A sounder hangs on a square stainless pole that is raised and lowered by hand inside a square stainless guide. This part fits on the pole's upper end and keeps the two from rubbing.

- Datum: the pole's top end. The pole is 25 mm square.
- The guide is 31 mm square inside, with a weld seam up to 0.5 mm high along the middle of one unknown wall.
- At the lowest setting the pole's end lies 303 mm below the guide's top; the guide is 385 mm long.
- At the highest setting the pole's end must be held 3 mm short of a steel crossbar.
- An M8 clamp stud leaves the pole aft, 47 mm below its end. It squeezes this part against the guide with 1,250 N.
- Salt water and some sand.
- Ten a year.

Ten a year, with a closed end and thin walls: I print it in PA12, which slides on wet stainless without grease and does not corrode.

Outside it is 30.2 mm square, 0.4 mm clear of the guide on each side. Inside, a 25.4 mm pocket leaves 0.2 mm a side for glue on the pole. A 3 mm cap closes the top and meets the crossbar as a soft stop.

At the lowest setting 82 mm of guide remains below the pole's end. With the cap that makes 85 mm, and this part fills all of it: 0.8 mm of play over 85 mm lets the free pole tilt by only half a degree.

The top of the travel asks for a longer part. If it were only 85 mm long, 300 mm of guide would lie below it at the highest setting, and at the guide's foot the free pole could swing 0.4 + 300 × 0.8 / 85 = 3.2 mm to a side. The gap there is 3 mm, and 2.5 mm at the seam, so steel could rub on steel. I make it 140 mm long: 245 mm of guide then lies below it, and the swing is 0.4 + 245 × 0.8 / 140 = 1.8 mm. At the lowest setting the added 55 mm stands out below the guide, which does no harm.

Since the seam may be in any wall, each face has a groove 8 mm wide and 0.6 mm deep. The wall under the grooves is still 1.8 mm. The stud passes through a 9 mm hole in the aft wall, 50 mm below the top.

The model, in CadQuery:

```python
"""Pole slider. Origin on its top."""

import cadquery as cq

CLEAR = {3: 3.4, 4: 4.5, 5: 5.5, 6: 6.6, 8: 9}  # clearance holes
TUBE = 25
TUBE_R = 2
STAND_TOP = 540
SLEEVE = 35
SLEEVE_WALL = 2
POLE_UP = 10
SLIDER_L, SLIDER_CAP, SLIDER_PLAY, SLIDER_GLUE, SEAM_WAY = 140, 3, 0.8, 0.4, (8, 0.6)  # a nylon slider caps the pole and keeps steel from steel, at the guide's foot too
SLIDER_TOP = STAND_TOP - TUBE - POLE_UP
KNOB_Z = 455


size = SLEEVE - 2 * SLEEVE_WALL - SLIDER_PLAY
body = (
    cq.Workplane("XY")
    .rect(size, size)
    .extrude(-SLIDER_L)
    .edges("|Z")
    .fillet(TUBE_R)
    .faces(">Z")
    .edges()
    .chamfer(1)
)
seam_ways = (  # room for the sleeve's weld seam
    cq.Workplane("XY")
    .polarArray(size / 2, 0, 360, 4)
    .rect(2 * SEAM_WAY[1], SEAM_WAY[0])
    .extrude(-SLIDER_L)
)
bore = (
    cq.Workplane("XY", origin=(0, 0, -SLIDER_CAP))
    .rect(TUBE + SLIDER_GLUE, TUBE + SLIDER_GLUE)
    .extrude(-SLIDER_L)
    .edges("|Z")
    .fillet(TUBE_R)
)
knob_hole = (
    cq.Workplane("YZ", origin=(0, 0, KNOB_Z - SLIDER_TOP))
    .circle(CLEAR[8] / 2)
    .extrude(size / 2)
)

result = body.cut(seam_ways).cut(bore).cut(knob_hole)
```
